This is the floor of a benchtop vacuum oven's sheet-metal cabinet. x runs right from the left face, y back from the front, z up from the bench.
- Underside at z 30. Cabinet walls: right sheet's inner face x 859.2, rear plane y 549. The front sheet has a 16 mm flange that lies on the floor.
- Four feet, 54 across, M6, at x 160 and 815, y 50 and 515. A runner with a 46 wide footing stands over each pair and carries the vessel.
- Loaded oven 123 kg. With 200 N on the open door the rear feet are held down by about 96 N together, so the front feet average (1,207 + 200 + 96) / 2 = 752 N.
- A removable side panel, 16 deep, stands at z 50 on two 4 mm pegs (x 9, y 94.5 and 454.5) and tips outward.
- Rear covers: five 4.2 tapping screws at z 39, x 115, 160, 385, 605, 830.
- Water lines run at x 785; leaks must drain.
- Three M5 earth studs are pressed into 5 mm holes in the floor, at x 34 and 68, y 470, and at x 100, y 420.
- 300 a year.

The base must pass the oven's weight to four feet, and give the side panel and rear covers something to sit on. I cut and bend it from 1 mm DC01 and powder-coat it with the welded cabinet.

Each foot, 54 across, lies under a runner footing only 46 wide. The load goes straight through the sheet and doesn't bend it, so 1 mm is enough.

The right and rear edges turn up 16, for the side sheet's welds and five 3.3 pilot holes. The left edge rises 20 and turns in 18, which makes a ledge 2 deeper than the panel. Its two 6 mm holes leave 1 mm round the pegs, so that the panel can tip. The front edge stays flat under the front sheet's flange. The corners are left open, so the brake can make every fold.

Four 10 mm drains lie at x 770, beside the water lines and clear of the runner's footing, which starts at 792.

CAD program (build123d, mm):

```python
"""Base."""

from build123d import *

def evenly(first, last, count):
    return [first + (last - first) * k / (count - 1) for k in range(count)]


CLINCH = {4: (5.4, 7.9, 2), 6: (8.7, 11, 4)}  # shank, body, height
PILOT = {2.2: 1.8, 3.5: 2.7, 4.2: 3.3}  # holes for tapping screws
WIDTH, DEPTH, HEIGHT, FOOT_H = 860, 550, 665, 30
SHEET, THIN, BEND_R, SEAM = 1, 0.8, 2, 0.3
EDGE = BEND_R + SHEET
FLOOR, ROOF, BACK = FOOT_H, FOOT_H + HEIGHT, DEPTH - SHEET
MID_Z, MID_Y = FLOOR + HEIGHT / 2, BACK / 2
LAP = 16  # flanges for spot welds and cover screws
JAMB = 25
SILL = 20
SILL_W = 18
FOOT_XS, FOOT_YS = (160, 815), (50, 515)
FEET = [(x, y) for x in FOOT_XS for y in FOOT_YS]
DRAIN_D, DRAINS = 10, [(770, y) for y in evenly(110, 530, 4)]  # in the base, under the water lines
COVER_INSET = 9
COVER_SCREWS = [(x, z) for x in (160, 385, 605, 830) for z in (FLOOR + COVER_INSET, ROOF - COVER_INSET)]
COVER_SCREWS += [(WIDTH - COVER_INSET, MID_Z + z) for z in (-110, 110)]
PORT_SCREWS = [(115, FLOOR + COVER_INSET), (115, ROOF - COVER_INSET)] + [(COVER_INSET, z) for z in evenly(70, 655, 4)]
PEG_X = 9
PANEL_Z0 = FLOOR + SILL
PEGS = [(PEG_X, MID_Y + y) for y in (-180, 180)]
EARTH_STUDS = [(68, 470), (100, 420), (34, 470)]
CUT = Mode.SUBTRACT
ACROSS = {"X": (Plane.YZ, Vector(1, 0, 0)), "Y": (Plane.XZ, Vector(0, 1, 0)), "Z": (Plane.XY, Vector(0, 0, 1))}
ORIGIN = ((0, 0),)


def prism(axis, sketch, start, end, mode=Mode.ADD):
    """Extrudes a sketch along an axis; its two coordinates are the other axes, in the order x, y, z."""
    plane, way = ACROSS[axis]
    extrude(Pos(way * start) * (plane * sketch), amount=end - start, dir=way, mode=mode)


def outline(*points):
    with BuildSketch() as s:
        with BuildLine():
            Polyline(*points, close=True)
        make_face()
    return s.sketch


def discs(d, places=ORIGIN, bore=0):
    with BuildSketch() as s:
        with Locations(*places):
            Circle(d / 2)
            if bore:
                Circle(bore / 2, mode=CUT)
    return s.sketch


def bent(points, t=SHEET, r=BEND_R):
    """Section of sheet with square bends of inside radius r. The metal lies to the left of the line through the points."""
    path = [Vector(p) for p in points]
    ways = [(b - a).normalized() for a, b in zip(path, path[1:])]
    lefts = [Vector(-w.Y, w.X) * t for w in ways]
    other = [p + a + b for p, a, b in zip(path, [Vector(), *lefts], [*lefts, Vector()])]
    with BuildSketch() as s:
        add(outline(*path, *other[::-1]))
        for k in range(1, len(path) - 1):
            outer, inner = (path[k], other[k]) if ways[k - 1].cross(ways[k]).Z > 0 else (other[k], path[k])
            fillet(s.vertices().sort_by_distance(inner)[0], r)
            fillet(s.vertices().sort_by_distance(outer)[0], r + t)
    return s.sketch


right = WIDTH - THIN
with BuildPart() as p:
    prism("X", bent([(0, FLOOR), (BACK, FLOOR), (BACK, FLOOR + LAP)]), EDGE, right - EDGE)
    prism("Y", bent([(SILL_W, PANEL_Z0), (0, PANEL_Z0), (0, FLOOR), (right, FLOOR), (right, FLOOR + LAP)]), JAMB + SEAM, BACK - EDGE)
    prism("Z", discs(CLINCH[6][0], FEET), FLOOR, FLOOR + SHEET, CUT)
    prism("Z", discs(DRAIN_D, DRAINS), FLOOR, FLOOR + SHEET, CUT)
    prism("Z", discs(5, EARTH_STUDS), FLOOR, FLOOR + SHEET, CUT)
    prism("Z", discs(6, PEGS), PANEL_Z0 - SHEET, PANEL_Z0, CUT)
    prism("Y", discs(PILOT[4.2], COVER_SCREWS + PORT_SCREWS), BACK - SHEET, BACK, CUT)

result = p.part
```
